- Carries the controls of a plasma generator and closes the front of its cabinet. Removable with a tool.
- Datum: middle of its outer face, seen from outside, in mm.
- Behind it: a welded frame, opening 240 x 122, flat over 277 x 157. M3 nuts at (±126,±67), (±126,0), (0,±67), with some scatter.
- Pressure switch: body 30.6 square, bezel 34.5, at (-70,41).
- Power meter: body 76.6 x 38.6, bezel 84 x 43, at (30,36.5).
- Air regulator: M12 neck at (-70,-15).
- Potentiometer: M8 bush at (30,-15), locating tab 11.5 to its left, knob 26 across.
- Two buttons: M22, heads 25, at (-7.5,-44) and (67.5,-44).
- A welded earth stud sits on the back at (-108,-40). Through the panel it also earths the metal buttons, regulator and potentiometer; the button at (67.5,-44) switches 220 V.
- Loads: 4 N from a finger; the 0.28 kg regulator at 5 g, 14 N.
- No finger may reach inside. 400 a year.

A flat sheet is enough here, because the frame behind supports it all round. It is 1.5 mm DC01 steel, to which the earth stud can be welded without a hole in the front. The laser cuts every opening in one run, and powder coating follows. The stud and, on the back, the seats of buttons, regulator and potentiometer are masked from the powder, so that these fittings bear on bare metal and are earthed.

The panel measures 262 x 144 mm, a lap of 11 mm on each edge of the opening. Its eight screw holes are 4 mm for M3, so they still line up when the frame's nuts have shifted in welding.

Round openings are 0.5 mm larger than their bushes: 12.5, 8.5 and 22.5 mm. The coating takes some of that play. The switch and meter get openings of 31 x 31 and 77 x 39 mm, which their bezels cover.

A 3 mm hole beside the potentiometer takes its tab, so that the body cannot turn with the knob. The knob's skirt just hides it. Between that knob and the start button 22 mm stay free for fingers.

The part in CadQuery (millimetres):

```python
"""Front panel, seen from outside. The origin is the middle of its back face; the outer face lies at z = 1.5."""

import cadquery as cq

SHEET = 1.5
WIDE_CLEAR = {3: 4, 4: 5.3}  # over the nuts of the welded frame
PANEL_PLAY = 0.5  # round a threaded bush, as cut; the powder takes 0.2 of it
PANEL_H = 144
END_PANEL_W = 262
PANEL_R = 4
PANEL_SCREW_IN = 5
AIR_X, POWER_X, KNOB_UP, BUTTON_UP, BUTTON_PITCH = -70, 30, -15, -44, 75
SWITCH_AT, METER_AT = (AIR_X, 41), (POWER_X, 36.5)
REGULATOR_AT, POT_AT = (AIR_X, KNOB_UP), (POWER_X, KNOB_UP)
START_AT, POWER_AT = (POWER_X - BUTTON_PITCH / 2, BUTTON_UP), (POWER_X + BUTTON_PITCH / 2, BUTTON_UP)
SWITCH_CUT = 31
METER_CUT = (77, 39)
BUTTON_THREAD = 22
POT_BUSH = 8
POT_TAB = 11.5
REGULATOR_NECK = 12


def panel_screws(width):
    return [(i * (width / 2 - PANEL_SCREW_IN), j * (PANEL_H / 2 - PANEL_SCREW_IN)) for j in (-1, 0, 1) for i in (-1, 0, 1) if i or j]


def rounded_plate(width, height, radius, at=(0, 0)):
    return cq.Workplane("XY").center(*at).rect(width, height).extrude(SHEET).edges("|Z").fillet(radius)


def panel_blank(width):
    return (
        rounded_plate(width, PANEL_H, PANEL_R)
        .faces(">Z")
        .workplane(origin=(0, 0, SHEET))
        .pushPoints(panel_screws(width))
        .hole(WIDE_CLEAR[3])
    )


panel = (
    panel_blank(END_PANEL_W)
    .cut(rounded_plate(SWITCH_CUT, SWITCH_CUT, 1, SWITCH_AT))
    .cut(rounded_plate(*METER_CUT, 1, METER_AT))
    .faces(">Z")
    .workplane(origin=(0, 0, SHEET))
    .pushPoints([REGULATOR_AT])
    .hole(REGULATOR_NECK + PANEL_PLAY)
    .pushPoints([POT_AT])
    .hole(POT_BUSH + PANEL_PLAY)
    .pushPoints([(POT_AT[0] - POT_TAB, POT_AT[1])])  # the potentiometer's tab, behind the knob
    .hole(3)
    .pushPoints([START_AT, POWER_AT])
    .hole(BUTTON_THREAD + PANEL_PLAY)
)

result = panel
```
